This part closes the front of a servo motor, carries its front bearing and bolts it to the machine. Datum: the flange face, z = 0 on the shaft axis, z running into the motor.

- Machine: flat plate with a register for a 95 h7 pilot up to 5 high; four M8 bolts on a 130 circle, on the diagonals of a 110 square.
- Bearing 20 x 47 x 14, from z = 5 to 19, held both ways.
- Lip seal 20 x 40 x 7, from z = -4 to 3.
- Housing: end face at z = 12, bore 100 for a depth of 7, M5 threads at (29, 48.3) and at each quarter turn from there.
- Winding ends start at z = 27, outside radius 30; the rotor starts at z = 32.

The bearing brings 820 N radially and 315 N inwards; the motor's torque peaks at 18 Nm. Coolant must not pass the housing joint. We need 20,000 a year.

The flange must be stiff at its bolts and true to the bearing. It is cast in A356 in a gravity die, because its 12 mm corners are too heavy for sound pressure casting. The casting is painted first; then flange face, pilot, seal bore, bearing seat and spigot are turned bright.

Between hub and rim a 4 mm web with six 4 mm ribs carries the bearing load. A shoulder of 37 mm bore stops the bearing at z = 5. A groove at z = 19 takes a retaining ring, which holds the 315 N inward thrust. The boss ends at z = 25, 2 mm short of the winding.

A 99.96 mm spigot, 6 long, centres the housing. Its groove squeezes a 1.5 mm O-ring to 1.15. The M5 heads sink into 10 mm counterbores 6 deep, so the face still lies flat on the machine. The sides have 2° of draft.

The part in CadQuery (millimetres):

```python
"""Front shield."""

import cadquery as cq

CLEARANCE = {3: 3.4, 4: 4.5, 5: 5.5}
DRAFT_OUT, DRAFT_IN = 2, 3  # die castings
FLANGE, FLANGE_T, FLANGE_R = 110, 12, 9
PILOT_D, PILOT_H = 94.98, 5
BOLT_CIRCLE, BOLT_D, BOLT_EDGE = 130, 9, 0.5
TIE_ALONG, TIE_OUT = 29, 48.3
FRONT_TIES = [(TIE_ALONG, TIE_OUT), (-TIE_OUT, TIE_ALONG), (-TIE_ALONG, -TIE_OUT), (TIE_OUT, -TIE_ALONG)]
TIE_BORE_D = 10
TIE_BORE_DEPTH = 6
SPIGOT_D, SPIGOT_H, SPIGOT_BORE = 99.96, 6, 91.6
GROOVE_W = 2
GROOVE_DEPTH = 1.13
GROOVE_AT = 2
SEAL_D, SEAL_W, SEAL_Z, HUB_H = 40, 7, -4, 4.5
SEAL_STOP_D = 37
FRONT_BEARING, FRONT_BEARING_Z = (20, 47, 14), 5  # 6204
RING_GROOVE_D, RING_GROOVE_W = 49.5, 1.85  # DIN 472
FRONT_BOSS_Z, FRONT_WEB_Z = 25, 2.5


def spigot(d, z, way):
    """The outside of a spigot that stands on z, with its O-ring groove and lead-in."""
    r, root = d / 2, d / 2 - GROOVE_DEPTH
    steps = [(r, 0), (r, GROOVE_AT), (root, GROOVE_AT), (root, GROOVE_AT + GROOVE_W), (r, GROOVE_AT + GROOVE_W), (r, SPIGOT_H - 0.5), (r - 0.5, SPIGOT_H)]
    return [(x, z + way * h) for x, h in steps]


def ribs(inner, outer, foot, top, width, count=6):
    """Drafted radial ribs between a bearing boss and a rim."""
    return (
        cq.Workplane("XY", origin=(0, 0, foot))
        .polarArray((inner + outer) / 2, 30, 360, count)
        .rect(outer - inner, width)
        .extrude(top - foot, taper=DRAFT_IN)
    )


seat, ring_z = FRONT_BEARING[1] / 2, FRONT_BEARING_Z + FRONT_BEARING[2]

flange = (
    cq.Workplane("XY")
    .placeSketch(cq.Sketch().rect(FLANGE, FLANGE).vertices().fillet(FLANGE_R))
    .extrude(FLANGE_T, taper=DRAFT_OUT)
    .cut(cq.Workplane("XY").circle(46.5).extrude(FLANGE_T))
)

face = [(SEAL_D / 2, 0.4 - HUB_H), (SEAL_D / 2 + 0.4, -HUB_H), (29.2, -HUB_H), (29.8, -1.5), (42.2, -1.5), (42.8, -PILOT_H),
        (PILOT_D / 2 - 0.4, -PILOT_H), (PILOT_D / 2, 0.4 - PILOT_H), (PILOT_D / 2, FLANGE_T)]
pocket = [(SPIGOT_BORE / 2, FLANGE_T + SPIGOT_H), (45, FRONT_WEB_Z), (28.5, FRONT_WEB_Z), (27.4, FRONT_BOSS_Z)]
bore = [(seat + 0.5, FRONT_BOSS_Z), (seat, FRONT_BOSS_Z - 0.5), (seat, ring_z + RING_GROOVE_W), (RING_GROOVE_D / 2, ring_z + RING_GROOVE_W),
        (RING_GROOVE_D / 2, ring_z), (seat, ring_z), (seat, FRONT_BEARING_Z), (SEAL_STOP_D / 2, FRONT_BEARING_Z), (SEAL_STOP_D / 2, SEAL_Z + SEAL_W),
        (SEAL_D / 2, SEAL_Z + SEAL_W)]

# The (r, z) section, with the corners of the face recess and of the web rounded
half_section = (
    cq.Sketch()
    .polygon(face + spigot(SPIGOT_D, FLANGE_T, 1) + pocket + bore + face[:1])
    .vertices(cq.selectors.BoxSelector((29, -HUB_H - 0.1, -1), (42.5, -1.4, 1)))
    .fillet(0.8)
    .reset()
    .vertices(cq.selectors.BoxSelector((28, FRONT_WEB_Z - 0.1, -1), (45.5, FRONT_WEB_Z + 0.1, 1)))
    .fillet(3)
    .reset()
)
body = cq.Workplane("XZ").placeSketch(half_section).revolve(360, (0, 0, 0), (0, 1, 0))

shield = flange.union(body).union(ribs(26.5, 47, FRONT_WEB_Z - 1, FLANGE_T - 1, 4))

# Flange bolts, with a chamfered edge
shield = (
    shield.polarArray(BOLT_CIRCLE / 2, 45, 360, 4)
    .circle(BOLT_D / 2)
    .cutBlind(FLANGE_T)
    .polarArray(BOLT_CIRCLE / 2, 45, 360, 4)
    .circle(BOLT_D / 2 + BOLT_EDGE)
    .cutBlind(BOLT_EDGE, taper=45)
)

# Tie screws, counterbored from the face
shield = (
    shield.pushPoints(FRONT_TIES)
    .circle(CLEARANCE[5] / 2)
    .cutBlind(FLANGE_T)
    .pushPoints(FRONT_TIES)
    .circle(TIE_BORE_D / 2)
    .cutBlind(TIE_BORE_DEPTH)
)

result = shield
```
